- Ballast that brings the bow of an underwater vehicle down to level: 8 kg at least, as far forward as it will go.
- It stands inside the dry hull on a 6.35 mm aluminium floor, held from below by two M8 screws, 45 mm to each side of the centreline. The line through the screws is the datum.
- Behind: a cylinder's face, 33 mm aft.
- Above: a swinging limb comes down to 110 mm over the floor.
- Ahead: at floor height the hull's inner corners are round, radius 61 mm about points 60 mm to each side and 15 mm aft. The hull widens upward.
- Dry, but condensation is possible.
- Two a year.

The pocket is small, so density counts. A block 190 wide, 60 deep and 100 high fills it with 1.14 l. In aluminium that would be 3 kg; in mild steel it is 8.9 kg, which is enough. Lead would be smaller, but soft in the threads and unpleasant to machine, and the space doesn't demand it.

I saw it from S235 bar, drill two holes and paint it against damp. Nothing else needs machining.

Each side stops at a neighbour. The back keeps at least 3 mm from the cylinder, the top 10 mm from the limb at its lowest, and the front corners about 4 mm from the hull's curve, where the block's corner is 57 mm from the centre of a 61 mm radius.

The M8 threads are 21 mm deep in the underside. An M8 × 25 screw through the floor uses about 19 mm of that, ample for 9 kg even when the vehicle is dropped hard on deck.

The part in build123d (millimetres):

```python
"""Nose trim. The origin is the block's middle, 50 over the floor and midway between the screws."""

import math
from build123d import *

Z = Vector(0, 0, 1)
UP = (Align.CENTER, Align.CENTER, Align.MIN)


def tan(a):
    return math.tan(math.radians(a))


PORT, FEED_PORT = 9.728, 13.157  # G1/8 and G1/4 pipe threads, ISO 228
PITCH = {3: 0.5, 4: 0.7, 5: 0.8, 6: 1.0, 8: 1.25, PORT: 0.907, 10: 1.5, 12: 1.75, FEED_PORT: 1.337}
POINT = 140  # carbide drills


def plain(at, along, d, depth, **more):
    return dict(at=Vector(at), along=along, d=d, depth=depth, **more)


def tapped(at, along, size, depth, drilled=None, pitch=None):
    pitch = pitch or PITCH[size]
    return plain(at, along, round(size - pitch + 0.01, 1), drilled or depth + 2 * pitch, tap=size, pitch=pitch, tap_depth=depth)


NOSE_TRIM = (190, 60, 100)
NOSE_TRIM_BOLTS = (-45, 45)


def drill(holes):
    """Cuts a table of holes into the piece being built; threads stand at their major diameter."""
    for hole in holes:
        r = hole.get("ream", hole["d"]) / 2
        with Locations(Plane(hole["at"], z_dir=hole["along"])):
            Cylinder(r, hole["depth"], align=UP, mode=Mode.SUBTRACT)
            if "tap" in hole:
                Cylinder(hole["tap"] / 2, hole["tap_depth"], align=UP, mode=Mode.SUBTRACT)
            if "pointed" in hole:
                with Locations((0, 0, hole["depth"])):
                    Cone(r, 0, r / tan(POINT / 2), align=UP, mode=Mode.SUBTRACT)
            if "countersink" in hole:
                Cone(hole["countersink"] / 2, r, hole["countersink"] / 2 - r, align=UP, mode=Mode.SUBTRACT)


NOSE_TRIM_HOLES = [tapped((x, 0, -NOSE_TRIM[2] / 2), Z, 8, 21) for x in NOSE_TRIM_BOLTS]
sizes = NOSE_TRIM
holes = NOSE_TRIM_HOLES

with BuildPart() as bar:
    Box(*sizes)
    drill(holes)

result = bar.part
```
